Inside a small drone's canopy, a 1.3 g camera must sit tight and level through falls from 1.5 m. Its board is 12 x 12 x 1 mm, leans back 15 degrees at the top, and rests in front against two fixed ribs 10.6 mm apart. The camera's lens head, 10.2 mm across, sits in a 10.5 mm hole in the canopy's nose, which holds it up and down. Measured from the middle of the craft at the canopy's lower edge, with the nose towards -y, the centre of the board's rear face is at y = -10.3, z = 5.7 mm. A socket 5 mm wide and 2.9 mm high stands 4.2 mm out of that face, centred 1 mm above its middle, and its plug goes in after the camera is fixed. Two 2.8 mm bosses, piloted for 1.2 mm screws, end at (±7.7, -7, 7.4) and face down. Design the part that holds the camera from behind; 10,000 a year.

The board leans and the screws pull straight up, so the part can work as a wedge. A back plate, 1 mm thick, lies at the board's own 15 degrees. As the screws draw it upward, its face moves forward and brings the board against the ribs. But the ears stop at the bosses, and a 1 mm board may be 0.1 mm thin: a plate that just touched a nominal board would leave that one loose by as much. So the plate's face stands 0.4 mm behind the board, and a strip of soft foam, 0.8 mm thick, 2 mm wide and 4 mm long, is glued to it behind each rib. A nominal board squeezes the foam to half its thickness. A 0.9 mm board leaves it 0.5 mm, so it is still squeezed by 0.3 mm and holds that board to the ribs too. The foam meets the board 1.5 mm before the ears meet the bosses, so it has a smooth film on its face, to slide up the board. The grip is to be tested on the first mouldings.

Two cheeks, which draft thins from 1.1 mm at the foot to 0.8 mm at the top, reach 1.2 mm forward from the plate, the last 0.8 mm along the board's edges, with 0.04 mm of play on each side at the foot and 0.16 mm at the top. They stop 0.2 mm short of the ribs, and keep the picture level.

A notch, open at the top and about 5.6 mm wide, clears the socket, so the plug goes in with the bracket in place. The socket slopes down to the rear, and passes 0.2 mm over the notch's floor. Two ears, 1.2 mm thick with 1.4 mm holes, reach out to the bosses. Their round ends, 1.5 mm in radius, clear the canopy's side walls by 0.2 mm; a radius of 1.7 mm would leave only 0.03 mm, too close for two mouldings.

It is moulded in ABS. The notch opens upward and the walls have draft, so a two-plate mould without slides makes it.

CAD program (FreeCAD, mm):

```python
"""Camera bracket. A tilted back plate that wedges the camera's board, through two strips of foam, against the canopy's ribs, two cheeks that keep it level, and two screw ears."""

import math
import FreeCAD as App
import Part
from FreeCAD import Vector

DRAFT = 2
LUG_HOLE = 1.4
LENS_Y = -20
LENS_Z = 8.3
LENS_TILT = 15
BRACKET_FOOT, BRACKET_TOP, BRACKET_T, BRACKET_EAR_T, CHEEK_T, CHEEK_L, CAMERA_PLAY = 0.3, 7.4, 1, 1.2, 1, 1.2, 0.1
BRACKET_SCREWS = [(-7.7, -7), (7.7, -7)]
BRACKET_BOSS_D = 2.8
EAR_R = 1.5  # clears the canopy's side walls by 0.2
FOAM_GAP = 0.4  # between board and plate, for foam 0.8 thick
NOTCH_Z = 4.7
CAMERA_BACK = 9
CAMERA_W = 12
CAMERA_T = 1
SH_SOCKET = (5, 2.9, 4.2)


def polar(r, angle):
    return r * math.cos(math.radians(angle)), r * math.sin(math.radians(angle))


def polygon(*points):
    return Part.makePolygon([Vector(*p) for p in points + points[:1]])


LENS_NORMAL = Vector(0, *polar(1, 180 - LENS_TILT))


def behind_lens(depth, z):
    """y and z, at this height, of the tilted plane that lies so deep behind the lens's face."""
    middle = Vector(0, LENS_Y, LENS_Z) - LENS_NORMAL * depth
    return middle.y + (z - middle.z) * math.tan(math.radians(LENS_TILT)), z


BRACKET_FACE = CAMERA_BACK + CAMERA_T + FOAM_GAP

inner, height, under = CAMERA_W / 2 + CAMERA_PLAY, BRACKET_TOP - BRACKET_FOOT, BRACKET_TOP - BRACKET_EAR_T
outer, lean = inner + CHEEK_T, height * math.tan(math.radians(DRAFT / 2))
front, back = BRACKET_FACE - CHEEK_L, BRACKET_FACE + BRACKET_T
x, y = BRACKET_SCREWS[1]

root = behind_lens(back, under)[0] - 0.1
ear = Part.Face(polygon(
    (outer - BRACKET_BOSS_D, root, under),
    (outer - lean, root, under),
    (x + BRACKET_BOSS_D / 2, y - 0.5, under),
    (x - BRACKET_BOSS_D / 2 + 0.3, y + 0.8, under),
)).extrude(Vector(0, 0, BRACKET_EAR_T))
ear = ear.fuse(Part.makeCylinder(EAR_R, BRACKET_EAR_T, Vector(x, y, under))).removeSplitter()
ear = ear.cut(Part.makeCylinder(LUG_HOLE / 2, BRACKET_EAR_T + 2, Vector(x, y, under - 1)))


def drafted_block(depth, width, slope):
    """From the cheeks' front to this depth behind the lens, its half width changing by slope up to the top."""
    sections = []
    for z, half in ((BRACKET_FOOT, width), (BRACKET_TOP, width + slope)):
        y0, y1 = behind_lens(front, z)[0], behind_lens(depth, z)[0]
        sections.append(polygon((-half, y0, z), (half, y0, z), (half, y1, z), (-half, y1, z)))
    return Part.makeLoft(sections, True)


bracket = drafted_block(back, outer, -lean).cut(drafted_block(BRACKET_FACE, inner - lean / 2, lean))

# for the camera's socket
half = SH_SOCKET[0] / 2 + 0.3
notch = Part.Face(polygon(
    (-half, 0, NOTCH_Z),
    (half, 0, NOTCH_Z),
    (half + 0.2, 0, BRACKET_TOP),
    (-half - 0.2, 0, BRACKET_TOP),
)).extrude(Vector(0, LENS_Y, 0))
corners = [e for e in notch.Edges
           if abs(e.CenterOfMass.z - NOTCH_Z) < 0.001 and abs(abs(e.CenterOfMass.x) - half) < 0.001]
notch = notch.makeFillet(0.3, corners)
bracket = bracket.cut(notch)

bracket = bracket.multiFuse([ear, ear.mirror(Vector(0, 0, 0), Vector(1, 0, 0))]).removeSplitter()

result = bracket
Part.show(result)
```
